The toy's rider sits astride his bike with bent knees, and this is his right leg, hip to toe. Set the datum at the hip's centre, x along the thigh and z outward from the leg's plane.

His torso has a flat for it at z -0.8. At the origin a hole of 3.1 passes through the 1.1 wall, but it runs 41° off the z axis, because the torso's mould opens that way. The leg is pushed on along z and cemented. The bike's flank lies close inside the thigh, so thigh and knee must not reach further inboard than the flat.

Styling fixes the pose: knee at (14.3, 0), ankle at (13.9, -10.1), toe pointing forward along x. He wears boots and shines like metal. Expect falls of 0.85 m and water. Moulds without side actions; 50,000 a year.

Hip, knee, ankle and toe lie in one plane, so the leg can be moulded along z in a plain two-part mould. It is ABS, chrome plated, with bare plastic where the cement goes.

The thigh tapers from a dome of radius 3.7 at the hip to a knee ball of 2.9. Both are cut off at z -0.8, which gives the glue face on the torso and keeps the leg off the bike's flank. The shin and boot stay round. A short cuff of radius 2.55 marks the boot's top, and the foot narrows from 2.4 at the ankle to 1.75 at the toe.

The peg is only 1.8 across and 2.2 long, although the hole measures 3.1. The hole slants by 41°, but through a wall of 1.1 it would still pass a peg of up to 2.8 along z. The peg therefore has 0.5 of play all round in the hole and places the leg only roughly, and the flat and the cement hold it. It stays thin because the torso's side curves in behind the wall, below the hole: the tip of a 2.6 peg would strike it, by about 0.2, and hold the leg off its flat.

CAD program (CadQuery, mm):

```python
"""Rider right leg."""

import math
import cadquery as cq

HIP, KNEE, ANKLE = (5.5, -17, 64.4), (12.6, -6.2, 58.3), (16.7, -13, 52)
HIP_R, KNEE_R, ANKLE_R, TOE_L, TOE_R = 3.7, 2.9, 2.4, 5.6, 1.75
BOOT_TOP = (2.6, 1.1, 2.55)  # from the knee, length, radius
LIMB_BACK, LIMB_PEG = 0.8, (1.8, 2.2)  # a limb's flat, behind its middle; its peg


def rise(length, degrees):
    return length * math.tan(math.radians(degrees))


def rod(start, way, d, length, angle=0.0):
    return cq.Solid.makeCone(d / 2, d / 2 - rise(length, angle), length, cq.Vector(start), cq.Vector(way))


def ball(at, radius):
    return cq.Workplane("XY").sphere(radius).translate(at)


THIGH = cq.Vector(KNEE) - cq.Vector(HIP)
LEG_PLANE = cq.Plane(origin=HIP, xDir=THIGH, normal=(cq.Vector(ANKLE) - cq.Vector(HIP)).cross(THIGH))


def bone(start, end, radii, capped=False):
    """A limb between two joints in the XY plane, through radii at even steps; capped, it starts with a dome."""
    start, way = cq.Vector(start), cq.Vector(end) - cq.Vector(start)
    step = way.Length / (len(radii) - 1)
    profile = (
        cq.Workplane("XZ")
        .spline(
            [(radius, k * step) for k, radius in enumerate(radii)],
            tangents=[(0, 1), (radii[-1] - radii[-2], step)],
        )
        .lineTo(0, way.Length)
    )
    if capped:
        r = radii[0]
        middle = r * math.sqrt(0.5)
        profile = profile.lineTo(0, -r).threePointArc((middle, -middle), (r, 0))
    else:
        profile = profile.lineTo(0, 0)
    limb = profile.close().revolve(360, (0, 0, 0), (0, 1, 0))
    place = cq.Location(cq.Plane(origin=start, xDir=(0, 0, 1), normal=way))
    return cq.Workplane(obj=limb.val().moved(place))


def limb_peg():
    return rod((0, 0, -LIMB_BACK), (0, 0, -1), LIMB_PEG[0], LIMB_PEG[1], 3)


def make_right_leg():
    """Drawn flat, the hip at the origin and the thigh along x."""
    knee, ankle = (LEG_PLANE.toLocalCoords(cq.Vector(at)) for at in (KNEE, ANKLE))
    shin = (ankle - knee).normalized()
    turn = math.radians(88)
    foot = shin * math.cos(turn) + cq.Vector(0, 0, 1).cross(shin) * math.sin(turn)
    toe = ankle + foot * TOE_L + shin * 0.6
    back = cq.Workplane("XY").box(50, 200, 9 - LIMB_BACK, centered=(False, True, False)).translate((-20, 0, -9))
    return (
        bone((0, 0, 0), knee, (HIP_R, HIP_R - 0.05, HIP_R - 0.5, KNEE_R - 0.25), capped=True)
        .union(ball(knee, KNEE_R))
        .cut(back)
        .union(bone(knee + shin * 0.8, ankle, (ANKLE_R - 0.5, ANKLE_R - 0.1, ANKLE_R - 0.15, ANKLE_R - 0.25)))
        .union(rod(knee + shin * BOOT_TOP[0], shin, 2 * BOOT_TOP[2], BOOT_TOP[1], 8))
        .union(ball(ankle, ANKLE_R))
        .union(bone(ankle, toe, (ANKLE_R - 0.12, ANKLE_R - 0.35, TOE_R - 0.12)))
        .union(ball(toe, TOE_R))
        .union(limb_peg())
    )


result = make_right_leg()
```
